We need the sealed housing on top of a pipe crawler that carries its camera lift. Datum: x forward from the middle axle, z up from the axle line, y from the mid-plane.
- Hull and lid: flat at z 49; M4 taps at x 173, 94, 14, −42, y ±24.5; 4 mm dowels, 5 proud, at (−161, 0) and (110, −24.5). Two M4 cap heads, 4 high, stand on the lid at (−171, ±24.5). An opening in the lid, x 40 to 104 and 23 wide, joins the room to the hull.
- Inside: worm drive, x −143 to −51, 33 wide, up to z 87.5; then its 22 mm motor to x 25, and wires to x 124.
- Lift axis x −112, z 101: 45.5 mm worm wheel, 46 mm bearing caps; arms start at y ±34.
- Sides: M5 link pivots (−56, 63); M3 spring brackets at x −28.5, z 66 to 85, on y ±22, with 15 mm gas springs that swing ahead of them at y ±26; M3 cleats at x −187.
- Front: nose under z 55, four M3; an M8 plug at z 63 shuts the vent through which hull and housing are purged. Rear: 16 mm camera, 8 mm rod. Top: M12 cable gland at 45°.

Loads: 23 N m from the lift, 1 bar of water. 200 a year.

The worm wheel must stand truly over a worm that is fixed to the lid, and the room must be tight, so bores and joint face belong in one piece. I mill it from a block of 6061-T6 and nickel-plate it; 200 a year don't ask for a casting.
- One 46 mm bore runs right through, so wheel and shaft go in from the side. The round hump leaves 4 mm of wall, less at one small notch.
- The rear dowel has a round hole. The front one has a slot 5 long that points at the rear one, so hole distance may scatter but direction may not. Both lie outside the O-ring.
- The room's roof is 3 mm at its thinnest. Over the 34 mm room, 1 bar gives 0.1 × 34² / (2 × 3²) = 6.4 MPa.
- Ahead of the spring brackets the upper part narrows to a 36 mm spine, and pockets let a key reach the M4 heads. They leave 3 mm under each.
- A small notch at each side takes a blade that lifts it off its dowels.

The part in CadQuery (millimetres):

```python
"""Deck."""

import math
import cadquery as cq

SIDES = (1, -1)  # left, right
UP, DOWN, FORE, AFT = (0, 0, 1), (0, 0, -1), (1, 0, 0), (-1, 0, 0)
SLANT = (math.sqrt(0.5), 0, math.sqrt(0.5))
PITCH = {1.6: 0.35, 2: 0.4, 2.5: 0.45, 3: 0.5, 4: 0.7, 5: 0.8, 6: 1, 8: 1.25, 12: 1.5, 24: 1.5}
CLEAR = {1.6: 1.8, 2: 2.4, 2.5: 2.9, 3: 3.4, 4: 4.5, 5: 5.5, 6: 6.6, 8: 9}
LEAD_IN, EDGE_BREAK = 0.5, 0.3
GROOVE_W = 2.7
GROOVE_DEEP = 1.5
DOWEL_FIT = 0.02  # a dowel's hole is so much under size in the piece that keeps it, and so much over in the other
HULL_FRONT = 186
DECK_Z = 49
LID_TAIL_SCREWS = [(-171, s * 24.5) for s in SIDES]
DECK_REAR, DECK_FRONT, DECK_Y, SPINE_Y = -194, 210, 28, 18
REAR_TOP, SPINE_TOP, SPINE_FRONT, SHOULDER_LOW, SHOULDER_TOP = 95, 91, 155, 61, 71
PAD_X, PAD_Y, PAD_R, PAD_TOP = 45, 14, 3, SPINE_TOP + 1
FLUTE_X, FLUTE_L, FLUTE_W, FLUTE_DEEP = -108, 80, 4, 1
HUMP_R, HUMP_BORE, TOWER_FRONT, DECK_ROOF = 27, 46, -40, 88
SLOPE_TOP = (-76, 110)
DECK_LEAD = (-66.5, 0, 100.5)
DECK_SCREWS = [(x, s * 24.5) for x in (173, 94, 14, -42) for s in SIDES]
DECK_FLANGE = 3
DECK_DOWELS, DECK_DOWEL_IN = [(-161, 0), (110, -24.5)], 5  # they centre the worm wheel over the lid's worm
DECK_DOWEL_ROOM, DOWEL_SLOT_L = DECK_DOWEL_IN + 0.5, 5  # the front one lies in a slot that points at the rear one
DECK_RING = (-153, 135, 19.5)  # O-ring under the deck
NOSE_TOP = 55
DECK_WAY_Z = 63
SPINE_EDGE, HUMP_NOTCH, HUMP_NOTCH_DEEP = 1, (30, 44), 10  # the notch runs between two angles
SPINE_CORNER, SHOULDER_REAR, PRY_X, PRY_NOTCH = 1.5, 30, -50.5, (4, 2, 4)  # a blade in the notch lifts the deck off its dowels
EDGE_BEVEL = 0.8  # on the deck's shoulders
REAR_CAMERA, REAR_CAMERA_L = (-9, 85), 14  # above the rod
NOSE_SCREWS = [(x, s * 20.5) for x in (191.5, 204.5) for s in SIDES]
CLEAT_X = -187
CLEAT_HOLES = (68, 79)
ARM_PIVOT, LINK_PIVOT = (-112, 101), (-56, 63)
BRACKET_X, BRACKET_Y, BRACKET_HOLES = -28.5, 22, (66, 75.5, 85)
WORM_SPAN = 20
LIFT_MOTOR_FACE = -51
BLOCK_T = 11
DECK_ROOM_REAR = ARM_PIVOT[0] - WORM_SPAN - BLOCK_T - 5
ROD_D = 8
ROD_PATH = [(-184, 71), (-200, 71), (-316, 40), (-332, 24), (-355, 24)]


def inward(s):
    return (0, -s, 0)


def block(x0, x1, y0, y1, z0, z1, r=0):
    """A pad or pocket between limits, its upright corners rounded by r."""
    plan = cq.Sketch().rect(abs(x1 - x0), abs(y1 - y0))
    if r:
        plan = plan.vertices().fillet(r).reset()
    return cq.Workplane("XY", origin=((x0 + x1) / 2, (y0 + y1) / 2, z0)).placeSketch(plan).extrude(z1 - z0)


def screw_pocket(x, y, z0, z1):
    """Room for a screw's head, open to the flank."""
    return block(x - 5.5, x + 5.5, y - math.copysign(5.5, y), y + math.copysign(15, y), z0, z1, 5.4)


def sink(section, points, along):
    """Turned tools, one at each point, that run from it along a direction."""
    tool = cq.Workplane("XZ").polyline(section).close().revolve(360, (0, 0, 0), (0, 1, 0)).val()
    return cq.Compound.makeCompound([tool.moved(cq.Plane(origin=p, normal=along).location) for p in points])


def point_of(d, angle=140):
    """Height of a drill's point."""
    return d / 2 / math.tan(math.radians(angle / 2))


def drilled(points, along, d, depth, through=True, counterbore=None, point=140):
    """Drilled holes."""
    r = d / 2
    mouth = [(r, 0)]
    if counterbore:
        mouth = [(counterbore[0] / 2, 0), (counterbore[0] / 2, counterbore[1]), (r, counterbore[1])]
    section = [(0, 0), *mouth, (r, depth), (0, depth + (0 if through else point_of(d, point)))]
    return sink(section, points, along)


def reamed(points, along, d, depth, lead=0.3):
    """Blind holes for dowels and pilots; the drill goes deeper than the reamer."""
    r, core, below = d / 2, round(d - 0.2, 1), depth + 0.6
    section = [(0, 0), (r + lead, 0), (r, lead), (r, depth), (core / 2, depth), (core / 2, below), (0, below + point_of(core))]
    return sink(section, points, along)


def tapped(points, along, d, depth, through=False):
    """Threads at their major diameter; a blind one has its tapping hole below it."""
    core, below = round(d - PITCH[d], 2 if d < 3 else 1), round(depth + 1.5 * PITCH[d] + 0.1, 2)
    end = [(0, depth)] if through else [(core / 2, depth), (core / 2, below), (0, below + point_of(core))]
    return sink([(0, 0), (d / 2, 0), (d / 2, depth), *end], points, along)


def seats(points, along, d, depth, lead=LEAD_IN):
    """Bored H7 seats with a flat floor and a lead-in."""
    return sink([(0, 0), (d / 2 + lead, 0), (d / 2, lead), (d / 2, depth), (0, depth)], points, along)


def ring_groove(x0, x1, y, r):
    """O-ring groove on a rounded rectangle, sunk into the deck's underside."""
    g, top = GROOVE_W / 2, DECK_Z + GROOVE_DEEP
    outer = block(x0 - g, x1 + g, -y - g, y + g, DECK_Z, top, r + g)
    return outer.cut(block(x0 + g, x1 - g, -y + g, y - g, DECK_Z, top, r - g))


px, pz = ARM_PIVOT
foot = (SLOPE_TOP[0] + SLOPE_TOP[1] - SPINE_TOP, SPINE_TOP)
rear_dowel, front_dowel = DECK_DOWELS

side = (
    cq.Sketch()
    .polygon([
        (DECK_REAR, DECK_Z), (HULL_FRONT, DECK_Z), (HULL_FRONT, NOSE_TOP), (DECK_FRONT, NOSE_TOP),
        (DECK_FRONT, SHOULDER_TOP), (SHOULDER_REAR, SHOULDER_TOP), (-5, SHOULDER_LOW), (TOWER_FRONT, SHOULDER_LOW),
        (TOWER_FRONT, SPINE_TOP), foot, SLOPE_TOP, (px, SLOPE_TOP[1]), (px, REAR_TOP), (DECK_REAR, REAR_TOP),
        (DECK_REAR, DECK_Z),
    ])
    .push([ARM_PIVOT])
    .circle(HUMP_R)
    .reset()
    .clean()
)
for corner, r in (
    (foot, 4.2),
    ((px - HUMP_R, REAR_TOP), 4.2),
    ((px + HUMP_R, SLOPE_TOP[1]), 4.2),
    ((-5, SHOULDER_LOW), 10),
):
    side = side.vertices(cq.selectors.NearestToPointSelector((*corner, 0))).fillet(r).reset()

deck = cq.Workplane("XZ", origin=(0, DECK_Y, 0)).placeSketch(side).extrude(2 * DECK_Y)
deck = (
    deck.faces(cq.selectors.NearestToPointSelector(((SHOULDER_REAR + DECK_FRONT) / 2, 0, SHOULDER_TOP)))
    .edges("not <X")
    .chamfer(EDGE_BEVEL)
)

spine = (
    block(TOWER_FRONT, SPINE_FRONT, -SPINE_Y, SPINE_Y, DECK_Z, SPINE_TOP)
    .edges(">X and |Z")
    .chamfer(SPINE_CORNER)
    .faces(">Z")
    .edges("not <X")
    .chamfer(SPINE_EDGE)
)
deck = (
    deck.union(spine)
    .union(block(TOWER_FRONT, BRACKET_X + 5.5, -BRACKET_Y, BRACKET_Y, DECK_Z, SPINE_TOP))
    .union(block(-PAD_X, PAD_X, -PAD_Y, PAD_Y, SPINE_TOP, PAD_TOP, PAD_R))
)
deck = deck.faces(cq.selectors.NearestToPointSelector((0, 0, PAD_TOP))).edges().chamfer(EDGE_BREAK)

deck = deck.cut(block(DECK_ROOM_REAR, LIFT_MOTOR_FACE + 7, -17, 17, DECK_Z, DECK_ROOF, 6.5))  # worm drive
deck = deck.cut(block(LIFT_MOTOR_FACE, 131, -12.5, 12.5, DECK_Z, DECK_ROOF, 6.5))  # motor and wires
deck = deck.cut(ring_groove(*DECK_RING, 8))

for x, y in DECK_SCREWS:
    deck = deck.cut(screw_pocket(x, y, DECK_Z + DECK_FLANGE, PAD_TOP))
    if not TOWER_FRONT < x < SPINE_FRONT:  # the spine shields the other pockets' rims
        top = SPINE_TOP if x < TOWER_FRONT else SHOULDER_TOP
        rim = cq.selectors.BoxSelector((x - 6, y - 6, top - 0.1), (x + 6, y + 6, top + 0.1))
        deck = deck.edges(rim).chamfer(EDGE_BREAK)
for x, y in LID_TAIL_SCREWS:  # reliefs over the lid's last screws
    deck = deck.cut(screw_pocket(x, y, DECK_Z, SHOULDER_TOP))

# the flanks' outlines, but for the bevelled shoulders, and the rear's top edge
flanks = deck.edges().filter(
    lambda e: abs(abs(e.Center().y) - DECK_Y) < 0.001
    and abs(e.Center().z - (SHOULDER_TOP - EDGE_BEVEL)) > 0.001
)
deck = flanks.add(deck.faces("<X").edges(">Z")).chamfer(EDGE_BREAK)

deck = deck.cut(drilled([(x, y, DECK_Z) for x, y in DECK_SCREWS], UP, CLEAR[4], DECK_FLANGE))
deck = deck.cut(reamed([(*rear_dowel, DECK_Z)], UP, 4 + DOWEL_FIT, DECK_DOWEL_ROOM))
dx, dy = front_dowel
slot_angle = math.degrees(math.atan2(dy - rear_dowel[1], dx - rear_dowel[0]))
deck = deck.cut(
    cq.Workplane("XY", origin=(dx, dy, DECK_Z))
    .slot2D(DOWEL_SLOT_L, 4 + DOWEL_FIT, slot_angle)
    .extrude(DECK_DOWEL_ROOM)
)
deck = deck.edges(
    cq.selectors.BoxSelector((dx - 3, dy - 2.3, DECK_Z - 0.1), (dx + 3, dy + 2.3, DECK_Z + 0.1))
).chamfer(EDGE_BREAK)

for s in SIDES:
    deck = deck.cut(
        cq.Workplane("XZ", origin=(FLUTE_X, s * DECK_Y, SHOULDER_LOW))
        .slot2D(FLUTE_L + FLUTE_W, FLUTE_W)
        .extrude(s * FLUTE_DEEP)
    )
    deck = deck.edges(
        cq.selectors.BoxSelector(
            (FLUTE_X - FLUTE_L / 2 - FLUTE_W, s * DECK_Y - 0.1, SHOULDER_LOW - 3),
            (FLUTE_X + FLUTE_L / 2 + FLUTE_W, s * DECK_Y + 0.1, SHOULDER_LOW + 3),
        )
    ).chamfer(EDGE_BREAK)
    deck = deck.cut(
        block(
            PRY_X - PRY_NOTCH[0] / 2, PRY_X + PRY_NOTCH[0] / 2,
            s * (DECK_Y - PRY_NOTCH[1]), s * (DECK_Y + 5),
            DECK_Z, DECK_Z + PRY_NOTCH[2], 1.6,
        )
    )
    deck = deck.cut(seats([(px, s * DECK_Y, pz)], inward(s), HUMP_BORE, DECK_Y))
    deck = deck.cut(tapped([(LINK_PIVOT[0], s * DECK_Y, LINK_PIVOT[1])], inward(s), 5, 8))
    deck = deck.cut(tapped([(BRACKET_X, s * BRACKET_Y, z) for z in BRACKET_HOLES], inward(s), 3, 7))
    deck = deck.cut(tapped([(CLEAT_X, s * DECK_Y, z) for z in CLEAT_HOLES], inward(s), 3, 7.5))

(x0, z0), (x1, z1) = [
    (px + (HUMP_R + 0.6) * math.cos(math.radians(a)), pz + (HUMP_R + 0.6) * math.sin(math.radians(a)))
    for a in HUMP_NOTCH
]
deck = deck.cut(
    cq.Workplane("XZ", origin=((x0 + x1) / 2, DECK_Y, (z0 + z1) / 2))
    .slot2D(math.hypot(x1 - x0, z1 - z0) + 3.6, 3.6, math.degrees(math.atan2(z1 - z0, x1 - x0)))
    .extrude(HUMP_NOTCH_DEEP)
)

deck = deck.cut(drilled([(x, y, SHOULDER_TOP) for x, y in NOSE_SCREWS], DOWN, CLEAR[3], SHOULDER_TOP - NOSE_TOP, counterbore=(6, 7)))
deck = deck.cut(tapped([(DECK_FRONT, 0, DECK_WAY_Z)], AFT, 8, 8.6))
deck = deck.cut(drilled([(DECK_FRONT, 0, DECK_WAY_Z)], AFT, 6.8, DECK_FRONT - 131))  # the damp air leaves here when the hull is purged
deck = deck.cut(drilled([(DECK_REAR, *REAR_CAMERA)], FORE, 16, REAR_CAMERA_L, through=False, point=118))
deck = deck.cut(drilled([(DECK_REAR, *REAR_CAMERA)], FORE, 8, DECK_ROOM_REAR + 2 - DECK_REAR, through=False))
deck = deck.cut(drilled([(DECK_REAR, 0, ROD_PATH[0][1])], FORE, ROD_D + 0.2, ROD_PATH[0][0] - DECK_REAR + 0.2, through=False))
deck = deck.cut(tapped([DECK_LEAD], tuple(-v for v in SLANT), 12, 25, through=True))

result = deck
```
